We need 40 of these a year, two for each field robot. The part closes a service hatch in a horizontal sheet-steel cover, above fuses, control boards and a 2.4 GHz radio receiver that must still hear its transmitter.

The hatch opening is 72 x 172 mm, centred on the datum. Round it lies a closed-cell foam gasket 14 mm wide, 3 mm thick when free, which should be squeezed to 2 mm. The sheet can take M4 threads anywhere under that gasket; choose the places. Nothing stands on the hatch, but it gets splashed, and students open it often with a hand key.

A steel lid would complete a metal box round the receiver, so I choose plastic. Acetal takes up little water and comes as flat sheet that a laser cuts in one pass, with no mould.

The lid is 100 x 200 mm, which covers the 14 mm gasket all round, with 8 mm corner radii. At 4 mm thick it is a plain plate without ribs.

Foam leaks where the lid bows between screws. I use eight: one at the middle of each short side, and three along each long side at the centre and 72 mm either way. No gap between neighbours exceeds 72 mm. All lie on the gasket's middle line, 7 mm from the edge, in 4.5 mm clearance holes. The pattern is symmetrical, so the lid fits either way round.

An M4 screw tightened by hand to 1 N m pulls with about 1 / (0.2 x 0.004) = 1250 N. With only foam under the lid, that would crush it well below 2 mm at the screws and bow the lid between them, so the hatch could leak. A metal spacer on each screw between sheet and lid, 2 mm long, 8 mm outside and 4.5 mm inside, therefore stops the lid at 2 mm. Eight go with each lid. I ask the gasket's designer to punch its eight screw holes to 8 mm; that leaves 3 mm of foam on either side, and the spacers stay lying in these holes when the lid is lifted off.

The model, in build123d:

```python
"""Lid. Plastic, so that the radio is not screened."""

from build123d import *

UP = (0, 0, 1)
FAR = (0, 1, 0)
REAR = (1, 0, 0)
HANGS = (Align.CENTER, Align.CENTER, Align.MAX)


def at(x, y, z, way=UP):
    """A place whose z axis points along way: out of the face that a screw's head bears on."""
    return Location(Plane((x, y, z), x_dir=FAR if way[0] else REAR, z_dir=way))


def grid(place, dx, dy):
    return [place * Pos(x, y, 0) for x in sorted({-dx / 2, dx / 2}) for y in sorted({-dy / 2, dy / 2})]


def raised(places, height):
    return [place * Pos(0, 0, height) for place in places]


CLEAR = {2: 2.4, 2.5: 2.9, 3: 3.4, 4: 4.5, 5: 5.5, 6: 6.6, 8: 9, 10: 11}
GASKET_T = 2  # as squeezed; a metal spacer of this length on each screw stops the lid here
LID = (100, 200)
LID_T = 4
LID_LAND = 14
LID_SCREWS = [p for span in ((LID[0] - LID_LAND, 144), (LID[0] - LID_LAND, 0), (0, LID[1] - LID_LAND)) for p in grid(at(0, 0, GASKET_T + LID_T), *span)]


def bore(places, d, depth, start=0):
    with Locations(*raised(places, -start)):
        Cylinder(d / 2, depth, align=HANGS, mode=Mode.SUBTRACT)


def pad(place, length, width, radius, depth, mode=Mode.ADD):
    """A rounded rectangle extruded from place along its z axis."""
    with BuildSketch(Plane(place)) as outline:
        RectangleRounded(length, width, radius)
    extrude(outline.sketch, depth, dir=Plane(place).z_dir, mode=mode)


with BuildPart() as lid:
    pad(Pos(0, 0, GASKET_T), *LID, 8, LID_T)
    bore(LID_SCREWS, CLEAR[4], LID_T)

result = lid.part
```
